Four small motors in a toy drone each drive a crown gear at right angles, 5 to 1. You have the motor's gear; we need 1.2 million a year, cheap and quiet.

Measure along the motor shaft from the can's front face. The shaft is 1.0 mm in diameter and 5 mm long, with a 2.5 mm boss round its first 0.5 mm. The rotor axis crosses the shaft's line at 10.3 mm.

The crown gear is acetal with 45 teeth, module 0.3, 20 degree pressure angle. Its teeth lie 6.65 to 7.55 mm from the rotor axis. Their tips are 1.22 mm and their roots 1.78 mm below the motor's axis. Its tooth gaps leave about 0.1 mm of backlash for a tooth thickened by a profile shift of 0.3 module.

The motor idles at 60,000 rpm and runs at 35,000 under load. Torque peaks at 1.1 mN m. There is no lubrication after assembly.

A ratio of 5 to 1 against 45 teeth gives 9 teeth. I mould them in PA6: it runs quietly against acetal, and moulding is the cheap way to make a million small gears.

The 0.3 module shift thickens each tooth to 0.54 mm at the pitch circle. The tip radius of 1.68 mm clears the crown's roots by 0.10 mm, and the root radius of 1.11 mm clears its tips by 0.11 mm. At peak torque a tooth carries 1.1/1.35 = 0.8 N. Taken at the tip over 0.9 mm of face, that gives about 14 MPa at the 0.47 mm thick root.

The bore is 0.955 mm, a press fit on the 1.0 mm shaft that needs no key or glue. It stretches the bore by nearly 5%, which calls for a tough plastic.

The gear is 3.2 mm long. Pressed on from 1.6 to 4.8 mm, it overhangs the crown's teeth by 1.15 mm at each end, so the pressing depth is not critical.

CAD program (CadQuery, mm):

```python
"""Pinion. z runs along the motor shaft, away from the can; z = 0 is the gear's near end, 1.6 mm from the can's front face."""

import math
import cadquery as cq

MOTOR_SHAFT = 1.0
MODULE = 0.3
PINION_TEETH = 9
PINION_SHIFT = 0.3
PINION_L = 3.2
PINION_TIP = 1.68
PINION_ROOT = 1.11
PRESS = 0.045


def tan(degrees):
    return math.tan(math.radians(degrees))


def polar(radius, degrees):
    return radius * math.cos(math.radians(degrees)), radius * math.sin(math.radians(degrees))


PINION_PITCH_R = MODULE * PINION_TEETH / 2
PINION_BASE_R = PINION_PITCH_R * math.cos(math.radians(20))


def pinion_half_angle(radius):
    """Half the angle that an involute tooth of the pinion fills at that radius, in degrees."""
    involute = lambda angle: math.tan(angle) - angle
    on_pitch = (math.pi / 2 + 2 * PINION_SHIFT * tan(20)) / PINION_TEETH
    return math.degrees(on_pitch + involute(math.radians(20)) - involute(math.acos(min(PINION_BASE_R / radius, 1))))


radii = [PINION_ROOT, PINION_BASE_R, (PINION_BASE_R + PINION_TIP) / 2, PINION_TIP]
pitch = 360 / PINION_TEETH
outline = cq.Workplane("XY")
for k in range(PINION_TEETH):
    rise, fall = ([polar(r, k * pitch + s * pinion_half_angle(r)) for r in radii] for s in (-1, 1))
    outline = outline.lineTo(*rise[0]) if k else outline.moveTo(*rise[0])
    outline = (
        outline.lineTo(*rise[1])
        .threePointArc(rise[2], rise[3])
        .lineTo(*fall[3])
        .threePointArc(fall[2], fall[1])
        .lineTo(*fall[0])
    )

pinion = (
    outline.close()
    .extrude(PINION_L)
    .faces(">Z")
    .workplane(origin=(0, 0, 0))
    .hole(MOTOR_SHAFT - PRESS)
)

result = pinion
```
